Between a sliding 1:4 wedge and the hollow piston that lifts a mask aligner's wafer sits a sprung tappet: it carries the piston up, and yields by up to 2.5 mm once the wafer meets the mask, so that the spring alone sets the contact force. From the piston's lower end, a bronze bush with a 6 mm bore reaches from 1 below to 9 above, the 9 mm bore over it ends at 30.5, and the wedge's hardened, greased ramp crosses the axis 4.5 below. The spring, 8 outside, 6.2 inside, 32 long when free and of 1.8 N/mm, bears on the bore's end and must start at 22 N, which makes 26 N at full stroke; 40 tappets a year.

The tip slides on a hard ramp under 26 N, so it is domed and hardened. The tappet is turned from 420 stainless, and its shank is ground to 5.96 for the 6 mm bush.

The dome's radius is 8. On a 1:4 slope it touches 8 x sin 14° = 1.9 mm off the axis, well inside the shank's radius of 2.98. With a radius above 12.3 the shank's edge would ride on the ramp. The contact pressure is (6 x 26 x 115,000² / (π³ x 8²))^(1/3), about 1,000 MPa, too much for soft steel.

A collar 8.5 across rests on the bush until the wafer touches. It is 1.5 thick, which leaves the spring 20 mm: 12 x 1.8 = 22 N.

Above it a stalk 5.5 across keeps the spring straight. It is 17.5 long and so ends 2.5 short of the bore's end. Under the collar the shank is relieved by 0.3 for the grinding wheel. The relief's corner radius of 0.2 runs out 2.88 from the axis, 0.12 inside the bush's bore, so the collar sits flat even on a sharp bore edge. A radius of 0.4 would run out at 3.08, 0.08 outside the bore, and the collar would sit 0.01 high.

The part in FreeCAD (millimetres):

```python
"""Lift tappet. The dome's tip is z = 0, and z points up; with the collar on the bush, the piston's lower end lies at z = 4.25."""

import FreeCAD as App
import Part
from FreeCAD import Vector
from math import asin, cos, hypot, radians, sin, sqrt, tan

LIFT = 6
OVERTRAVEL = 1  # of the lift, beyond the contact of a standard wafer
LOADING = 2
LIFT_SPAN = (LOADING + OVERTRAVEL - LIFT, LOADING + OVERTRAVEL)
FLOOR_Z = 137
FLOOR_LAND = 10
X_SLIDE_Z = FLOOR_Z + FLOOR_LAND
X_SLIDE_H = 16
Y_WAY_Z = X_SLIDE_Z + X_SLIDE_H + 1
Y_SLIDE_Z = Y_WAY_Z + 1
Y_SLIDE_H = 15
LIFT_Z = Y_SLIDE_Z + Y_SLIDE_H
WEDGE_LOW = 11
WEDGE_SLOPE = 0.25
WEDGE_RUN_OUT = 4
WEDGE_Y = LIFT_SPAN[0] / WEDGE_SLOPE - WEDGE_RUN_OUT
TAPPET_D, TAPPET_DOME, TAPPET_COLLAR_T, TAPPET_STROKE, TAPPET_SPRING_L = 6, 8, 1.5, 2.5, 20
STEM_BORE = 9
TAPPET_BUSH_L = 9
TIP_Z = LIFT_Z + WEDGE_LOW - WEDGE_Y * WEDGE_SLOPE + TAPPET_DOME * (hypot(1, WEDGE_SLOPE) - 1)
PISTON_Z = 199.5
RELIEF_R, RELIEF_DEPTH, RELIEF_L = 0.8, 0.3, 2.5  # undercut after DIN 509 E, where a ground seat ends; its corner here takes a quarter of the radius, and so ends inside the bush's bore

shank, collar = TAPPET_D / 2 - 0.02, PISTON_Z + TAPPET_BUSH_L - TIP_Z
seat, sag = collar + TAPPET_COLLAR_T, TAPPET_DOME - sqrt(TAPPET_DOME ** 2 - shank ** 2)
top, waist, rim = seat + TAPPET_SPRING_L - TAPPET_STROKE, shank - RELIEF_DEPTH, STEM_BORE / 2 - 0.25
fillet_r = RELIEF_R / 4
half = asin(shank / TAPPET_DOME) / 2  # angle to the middle of the dome's arc

lower = Part.makePolygon([
    Vector(shank, 0, sag),
    Vector(shank, 0, collar - RELIEF_L),
    Vector(waist, 0, collar - RELIEF_L + RELIEF_DEPTH / tan(radians(15))),
    Vector(waist, 0, collar - fillet_r),
])
corner = Part.Arc(
    Vector(waist, 0, collar - fillet_r),
    Vector(waist + fillet_r * (1 - sqrt(0.5)), 0, collar - fillet_r * (1 - sqrt(0.5))),
    Vector(waist + fillet_r, 0, collar),
).toShape()
upper = Part.makePolygon([
    Vector(waist + fillet_r, 0, collar),
    Vector(rim, 0, collar),
    Vector(rim, 0, seat),
    Vector(2.75, 0, seat),
    Vector(2.75, 0, top - 0.5),
    Vector(2.25, 0, top),
    Vector(0, 0, top),
    Vector(0, 0, 0),
])
dome = Part.Arc(
    Vector(0, 0, 0),
    Vector(TAPPET_DOME * sin(half), 0, TAPPET_DOME * (1 - cos(half))),
    Vector(shank, 0, sag),
).toShape()
section = Part.Face(Part.Wire(lower.Edges + [corner] + upper.Edges + [dome]))
tappet = section.revolve(Vector(0, 0, 0), Vector(0, 0, 1), 360)

result = tappet
Part.show(result)
```
